A melting furnace heats a hanging graphite crucible with 18.6 m of bare 1.1 mm wire at 230 V. This part carries the wire, keeps the crucible off it, and catches the melt if the crucible bursts. The datum is its underside, on the axis.

- Crucible: 58 mm across, bottom 19.5 mm up; 173 cm³ of melt.
- Around: three wraps of fibre blanket, each 12 mm thick.
- Below: a 105 mm seat. Above: a gasket of 90 mm bore, squeezed from 12 to 8 mm under a collar at 150.5 mm. Weight borne: 40 N.
- Sensors: two, 6 mm thick, upright from below at (0, ±41), tips 63.6 mm up, kept from the melt.
- Leads: 3 mm rods at (-68.8, -10.1) and (-68.8, 10.1). Their hooks, 3.5 and 137.3 mm up, run 28.5 mm inward at 10° to x, and need holding.
- Wire: 1,290 °C, or 1,340 °C in a fault; grows 0.8 mm outward (estimates).
- Heated from cold daily; 3,000 a year.

A closed pot with the wire outside meets both dangers: graphite can't touch live wire, and spilt melt has no through hole to leave by. With the crucible still hanging, 173 cm³ over about 34 cm² stands at most 51 mm deep, in a pot 134 mm deep.

The material is a porous alumina-mullite grade, rated 1,350 °C, because dense alumina bears thermal shock less well. The pot is slip cast, and its groove and holes are cut before firing: ridges in the mould would tear the thin fins between the turns as the cast shrinks.

The wire makes 59 turns (18.6 m / 315 mm) in a helical groove of 2.2 mm pitch. The groove is 1.2 mm wide, so 1 mm of ceramic parts the turns. It is 2 mm deep, so the wire starts 0.85 mm below the surface and stays in as it grows. Of the 6.5 mm wall, 4.5 mm remains behind it.

Two inner ribs hold blind 7 mm wells for the sensors. A third takes the upper lead's hook, which reaches 10.5 mm in and would pierce the plain wall. The lower hook sits in the 8 mm floor. The ribs stay 6 mm clear of a centred crucible.

CAD program (FreeCAD, mm):

```python
"""Carrier."""

from math import atan2, degrees, hypot
import FreeCAD as App
import Part
from FreeCAD import Vector

CARRIER_D, CARRIER_BORE, CARRIER_H, CARRIER_FLOOR, CARRIER_R = 103, 90, 142.5, 8, 2
RIB_R, RIB_W, WELL_D, WELL_DEPTH = 41, 12, 7, 67  # two ribs have a blind well for a thermocouple, the third anchors the long lead
BLANKET = 12
WIRE_D = 1.1
COIL_PITCH = 2.2
COIL_TURNS = 59
COIL_GAP = 20
TAIL_R = 2
TRACK_W, TRACK_DEPTH = 1.2, 2  # the hot wire grows 0.8 outward, and stays in its groove
LEAD_D = 3
ANCHOR_D = 3.5
ANCHOR_Z = 3.5
COIL_START, COIL_ANGLE = 180 + COIL_GAP / 2, 360 * COIL_TURNS - COIL_GAP
COIL_RISE, COIL_H = ANCHOR_Z + (LEAD_D + WIRE_D) / 2, COIL_PITCH * COIL_ANGLE / 360
LEAD_R = CARRIER_D / 2 + 1.5 * BLANKET  # the leads run down in the middle wrap
O, Z = Vector(0, 0, 0), Vector(0, 0, 1)
ANCHORS = [App.Placement(O, App.Rotation(Z, angle)) * App.Placement(Vector(0, y, z), App.Rotation())
           for angle, y, z in ((COIL_START, -TAIL_R, ANCHOR_Z),  # of the short and the long lead, on the carrier; x points outward
                               (-COIL_START, TAIL_R, 2 * COIL_RISE + COIL_H - ANCHOR_Z))]
LEADS = [anchor.multVec(Vector(LEAD_R, 0, 0)) for anchor in ANCHORS]
PROBES = [(0, -RIB_R), (0, RIB_R)]  # for the controller and for the limiter

SEAM_ANGLE = degrees(atan2(LEADS[1].y, LEADS[1].x))

# one turn of the groove
r, w = CARRIER_D / 2, TRACK_W / 2
track = Part.makePolygon([Vector(r - TRACK_DEPTH, 0, -w), Vector(r + TRACK_DEPTH, 0, -w),
                          Vector(r + TRACK_DEPTH, 0, w), Vector(r - TRACK_DEPTH, 0, w),
                          Vector(r - TRACK_DEPTH, 0, -w)])
turn = Part.makeHelix(COIL_PITCH, COIL_PITCH, r).makePipeShell([track], True, True)
turn = turn.rotated(O, Z, 180)

# the room, with three ribs left standing
w = RIB_W / 2
sides = Part.makePolygon([Vector(RIB_R, -w, CARRIER_FLOOR), Vector(RIB_R + RIB_W, -w, CARRIER_FLOOR),
                          Vector(RIB_R + RIB_W, w, CARRIER_FLOOR), Vector(RIB_R, w, CARRIER_FLOOR)])
tip = Part.Arc(Vector(RIB_R, w, CARRIER_FLOOR), Vector(RIB_R - w, 0, CARRIER_FLOOR),
               Vector(RIB_R, -w, CARRIER_FLOOR)).toShape()
rib = Part.Face(Part.Wire([sides, tip])).extrude(Vector(0, 0, CARRIER_H))
room = Part.makeCylinder(CARRIER_BORE / 2, CARRIER_H, Vector(0, 0, CARRIER_FLOOR))
room = room.cut([rib.rotated(O, Z, a) for a in (-90, 90, SEAM_ANGLE)]).removeSplitter()
corners = [e for e in room.Edges
           if hypot(e.CenterOfMass.x, e.CenterOfMass.y) > CARRIER_BORE / 2 - 0.1 and e.CenterOfMass.x < RIB_W]
room = room.makeFillet(CARRIER_R, corners)

carrier = Part.makeCylinder(CARRIER_D / 2, CARRIER_H).cut(room)
carrier = carrier.makeFillet(CARRIER_R - 0.5,
                             [e for e in carrier.Edges if abs(e.CenterOfMass.z - CARRIER_FLOOR) < 0.001])
carrier = carrier.cut([Part.makeCylinder(WELL_D / 2, WELL_DEPTH, Vector(x, y, 0)) for x, y in PROBES])
carrier = carrier.cut([turn.translated(Vector(0, 0, COIL_RISE + (k - COIL_GAP / 720) * COIL_PITCH))
                       for k in range(COIL_TURNS)])
hole = Part.makeCylinder(ANCHOR_D / 2, CARRIER_D / 2 - RIB_R + 1, Vector(CARRIER_D / 2, 0, 0), Vector(-1, 0, 0))
carrier = carrier.cut([hole.transformed(anchor.toMatrix()) for anchor in ANCHORS])

result = carrier
Part.show(result)
```
